- Holds a finger against the back of a powered therapy glove, over the middle joint. The finger slides in it as the glove bends.
- Datum: the tip-side seam, on the underside of the glove's back, measured along that cloth toward the hand.
- The back runs straight for 12.5 mm, bends 32° over 20 mm, then runs straight for 9.5 mm to the next seam.
- The back is 25 mm wide at the tip side and wider toward the hand. This piece is overlocked to it along both edges, with the rows 11 mm each side of the middle.
- Finger: from 17 mm wide and 15.5 mm deep upward.
- The joint must open fully straight and close 48° beyond the resting bend.
- Both ends are open. Skin contact, sweat.
- 60,000 a year.

The palm side decides this piece. If it were cut to fit the bent finger, it would be too short when the finger straightens, and would fight the drive. So I cut the hand-side end aslant. That makes the palm side about 43 mm long against 42 mm at the hems, and the spare cloth gathers when the finger bends.

The section is a soft U, 17 mm wide and 15.5 mm deep inside, in 1.5 mm stretch fabric. It fits the slimmest finger unstretched and gives for thicker ones.

At the top the walls flare outward through a 2 mm radius into flat hems, 24 mm over all. That puts cloth under both overlock rows and keeps the edges half a millimetre inside the narrow end of the back. The fabric is cut flat to its pattern and steamed on a finger-shaped pad.

The model, in OpenSCAD:

```openscad
/*
Middle sleeve.

y runs from the tip side toward the hand, z up out of the glove's back. The origin is on the centre line of the bellows that lies
over the back; the brief's datum, the tip-side seam on the back's underside, is at y = -3, z = -10.5.
*/

$fn = 96;
eps = 0.01;

MOUTH_L = 2.2;
SHOULDER_T = 0.8;  // of the fitting, between the mouth and the bracket
STUB = MOUTH_L + SHOULDER_T;
SPAN_L = 26;  // length of the folds along the centre line
BEND = 32;
BRACKET_L = 19;
FOOT = 9;  // from the bellows' centre line down to the fabric
CLOTH = 1.5;
FINGER_W = 25;
SLEEVE_W = 17;  // inside, unstretched
SLEEVE_DEEP = 15.5;
PULP_W = 3;
HEM_W = 24;
HEM_R = 2;

bend_radius = SPAN_L * 180 / (PI * BEND);
HALF = BRACKET_L / 2;
down = FOOT + CLOTH;

// From a bellows' root to the end of its centre line.
module along() {
    translate([0, 0, -bend_radius])
        rotate([-BEND, 0, 0])
            translate([0, 0, bend_radius])
                children();
}

function reverse(points) = [for (i = [len(points) - 1 : -1 : 0]) points[i]];

// Half the underside of a finger, flaring into the hem; out: so much larger all round.
function finger_side(deep, out) =
    let (half = SLEEVE_W / 2 + out, r = HEM_R - out)
    concat(
        [for (a = [270 : 3 : 360])
            [PULP_W / 2 + (half - PULP_W / 2) * cos(a), -HEM_R + (deep + out - HEM_R) * sin(a)]],
        [for (a = [174 : -6 : 90])
            [half + r + r * cos(a), -HEM_R + r * sin(a)]],
        [[FINGER_W, -out]]
    );

// Across the underside of a finger, from hem to hem.
function finger_section(deep, out) =
    let (side = finger_side(deep, out))
    concat([for (p = reverse(side)) [-p[0], p[1]]], side);

// Across a sleeve, with its hems.
module sleeve_section() {
    polygon(concat(
        finger_section(SLEEVE_DEEP, CLOTH),
        reverse(finger_section(SLEEVE_DEEP, 0))
    ));
}

// The section run along y, from before to after.
module straight(before, after) {
    translate([0, after, -down])
        rotate([90, 0, 0])
            linear_extrude(after - before)
                sleeve_section();
}

module sleeve_body() {
    straight(-5, HALF + eps);
    translate([0, HALF, 0]) {
        translate([0, 0, -bend_radius])
            rotate([0, -90, 0])
                rotate_extrude(angle = BEND, $fn = 360)
                    translate([bend_radius - down, 0])
                        rotate(-90)
                            sleeve_section();
        along() straight(-eps, 30);
    }
}

// Its palm side is cut as long as its hems, and gathers as the finger bends; the gathers are not drawn
// This sleeve, open at both ends, is drawn from its tip-side end.
start = -STUB;
end = HALF + BRACKET_L / 2 * cos(BEND) + (bend_radius - down) * sin(BEND);

intersection() {
    sleeve_body();
    translate([-HEM_W / 2, start, -80])
        cube([HEM_W, end - start, 80]);
}
```
